- Keeps a plastic syringe barrel in line with its swinging mount, and from rolling about its own axis.
- The barrel is a smooth tube, 13.8 mm across, with some spread between batches. A child pushes it in by hand.
- A cheek lies along each side, from 15.8 to 18.3 mm off the barrel's axis. Each has a slot of 2.4 × 7.9 mm, the long side square to the barrel.
- The trunk's sides begin 18.8 mm from the axis, and the mount swings between them.
- Another piece takes the push and pull along the barrel.
- For a wooden kit: 20,000 a year, no glue.

With the push and pull carried elsewhere, this ring only has to centre and grip. A plate of 2.5 mm plywood, cut by laser, does both.

A plain hole cut to size would be loose on one batch of barrels and too tight on the next. The hole is therefore 14.4 mm, clear of the barrel, with four nibs 1.5 mm wide that stand in to 13.7 mm. They crush to suit the barrel they meet. I expect about 15 N to push it in, to be tested.

The body measures 22 × 31.6 mm, with 3.8 mm of wood above and below the hole. Tabs 8 mm wide press into the cheeks, 0.1 mm tight each way. They end flush with the cheeks' outer faces, 0.5 mm short of the trunk with the mount in the middle. If it drifts across, they touch no sooner than the cheeks do.

The model, in build123d:

```python
"""Barrel ring. Keeps the barrel in line with its swinging mount, and from rolling."""

from build123d import *

T = 2.5  # basswood model plywood
TIGHT = 0.1  # interference of a tab in its slot, set with a slot gauge for each batch of sheet
LEAD_IN = 0.4  # chamfer on the tabs' corners
CORNER_R = 1.5
PLAY = 0.2  # between a side of the trunk and the shaft collar outside it
FREE = 0.5  # where cut sizes add up and nothing can be set
FRONT_SHAFT = 50
COLLAR_L = 3.5
SIDE_Y = FRONT_SHAFT / 2 - COLLAR_L - PLAY - T  # from the barrel's axis to the inner face of the trunk's side; a collar outside each side ends flush with the shaft through them
ACTUATOR = dict(ticks=5, bore=12.4, d=13.8, length=60, wings=26, flange=16, thumb=15, neck=7.5, closed=14, piston=7, offset=0, fill=22.5)
RING_H = 22
RING_TAB = 8
RING_BORE, NIBS, NIB_W = 14.4, 4, 1.5  # the nibs crush to suit the barrel, which slides in under about 15 N
RING_Y = SIDE_Y - FREE - T


def tabs(width, reach):
    """A strip along y whose ends are tabs with a lead-in."""
    with BuildSketch() as strip:
        Rectangle(width, 2 * reach)
        chamfer(strip.vertices(), LEAD_IN)
    return strip.sketch


def ribbed_bore(bore, grip, count, width):
    """A clear bore with ribs that stand in to a smaller diameter."""
    with BuildSketch() as opening:
        Circle(bore / 2)
        with PolarLocations(bore / 2, count):
            Rectangle(bore / 2, width, mode=Mode.SUBTRACT)
        Circle(grip / 2)
    return opening.sketch


tab = RING_TAB
reach = RING_Y + T
opening = ribbed_bore(RING_BORE, ACTUATOR["d"] - TIGHT, NIBS, NIB_W)

with BuildPart() as plate:
    with BuildSketch():
        RectangleRounded(RING_H, 2 * RING_Y, CORNER_R)
        add(tabs(tab, reach))
        add(opening, mode=Mode.SUBTRACT)
    extrude(amount=T)

result = plate.part
```
